- Left half of the trough behind a patrol robot's body; it carries the camera mast's foot and the rear deck.
- Datum: x from the robot's middle plane, y rearward from the rear bulkhead, z from the ground.
- It joins the bulkhead at y 0 and the opposite half at x 0. A cover closes the trough at y 188.
- Mast foot: side face at x 57.8, z 136 to 152, M5 threads at y 24 and 172, z 144.
- Deck: underside at z 320, M5 screws at x 81, y 72 and 176.
- Lift gears turn inside, down to z 110. Nothing may hang below z 100.
- 5 mm cables cross into the trough at y 30 to 50, z 302 to 315.
- Load: a 200 N sideways pull on the mast at z 1,058.
- Outdoors, splashed from below. 60 a year.

The trough must be about 217 mm deep but only 124 wide, too deep to bend in one piece because the second wall would meet the tool. That is why it comes in halves; I weld them together along the floor, and to the bulkhead. Each is 4 mm 5052-H32, laser-cut and bent twice at 5 mm inside radius.

The floor's underside lies at z 103 and its top at 107, which leaves 3 mm under the gears. The wall's inner face is at x 58, 0.2 mm from the mast foot, so the screws draw it tight without bending it much.

The pull gives 200 N × 0.914 m = 183 N m at the foot. Across the 116 mm between the walls that is 1.6 kN per wall, or 0.8 kN per M5 screw.

The top flange turns outward to x 92, with 11 mm from hole centre to edge. Over the first 58 mm I cut away the flange and the wall's top 20 mm, and the cables cross there.

The model, in FreeCAD:

```python
"""Left cradle. The cradle is too deep to bend in one: its halves are welded along the floor.

Here y counts from midway between the robot's axles, so the bulkhead's face, the brief's y 0, lies at y 340.
"""

import FreeCAD as App
import Part
from FreeCAD import Vector

X, Y, Z = Vector(1, 0, 0), Vector(0, 1, 0), Vector(0, 0, 1)

CLEARANCE = {3: 3.4, 4: 4.5, 5: 5.5, 6: 6.6, 8: 9.0}

MAST_Y = 472
BEAM_Z = (100, 180)
DECK_Z = 320
SHEET = 4
BEND_R = 5
TUB_Y = (-309, 330)
FRAME_T = 10
CRADLE_HALF, CRADLE_Y, CRADLE_WALL, CRADLE_FLANGE_X, CRADLE_FLANGE_Y = 62, (TUB_Y[1] + FRAME_T, 528), 300, 92, 398
CRADLE_FLOOR = BEAM_Z[0] + 3  # the mast stands as low as the ground clearance lets it, so that at full lift its guides are two tube diameters apart
DECK_SCREWS = [Vector(81, 464 + y, DECK_Z) for y in (52, -52)]
FOOT_Z = (136, 152)
FOOT_SCREW_Y = (-108, 40)


def block(xs, ys, zs):
    return Part.makeBox(xs[1] - xs[0], ys[1] - ys[0], zs[1] - zs[0], Vector(xs[0], ys[0], zs[0]))


def rods(at, along, d, length):
    return [Part.makeCylinder(d / 2, length, point, along) for point in at]


def bend(centre, radius, start, end):
    """A quarter arc about centre, from the direction start to the direction end."""
    middle = (start + end).normalize()
    return Part.Arc(centre + start * radius, centre + middle * radius, centre + end * radius).toShape()


def channel(half, floor, top, flange, sheet, y):
    """Half the section of a bent trough whose edges turn outward."""
    inner, wide = half - sheet, BEND_R + sheet
    low = Vector(half - wide, y, floor + wide)
    high = Vector(half + BEND_R, y, top - wide)

    def line(start, end):
        return Part.makeLine(Vector(start[0], y, start[1]), Vector(end[0], y, end[1]))

    edges = [
        line((0, floor), (half - wide, floor)),
        bend(low, wide, -Z, X),
        line((half, floor + wide), (half, top - wide)),
        bend(high, BEND_R, -X, Z),
        line((half + BEND_R, top - sheet), (flange, top - sheet)),
        line((flange, top - sheet), (flange, top)),
        line((flange, top), (half + BEND_R, top)),
        bend(high, wide, Z, -X),
        line((inner, top - wide), (inner, floor + wide)),
        bend(low, BEND_R, X, -Z),
        line((half - wide, floor + sheet), (0, floor + sheet)),
        line((0, floor + sheet), (0, floor)),
    ]
    return Part.Face(Part.Wire(edges))


CRADLE_HOLES = [
    *rods([Vector(CRADLE_HALF, MAST_Y + y, sum(FOOT_Z) / 2) for y in FOOT_SCREW_Y], -X, CLEARANCE[5], SHEET),
    *rods(DECK_SCREWS, -Z, CLEARANCE[5], SHEET),
]

cradle = channel(CRADLE_HALF, CRADLE_FLOOR, DECK_Z, CRADLE_FLANGE_X, SHEET, CRADLE_Y[0]).extrude(Y * (CRADLE_Y[1] - CRADLE_Y[0]))
cradle = cradle.cut(block((0, 100), (CRADLE_Y[0], CRADLE_FLANGE_Y), (CRADLE_WALL, DECK_Z)))
cradle = cradle.cut(CRADLE_HOLES)

result = cradle.removeSplitter()
Part.show(result)
```
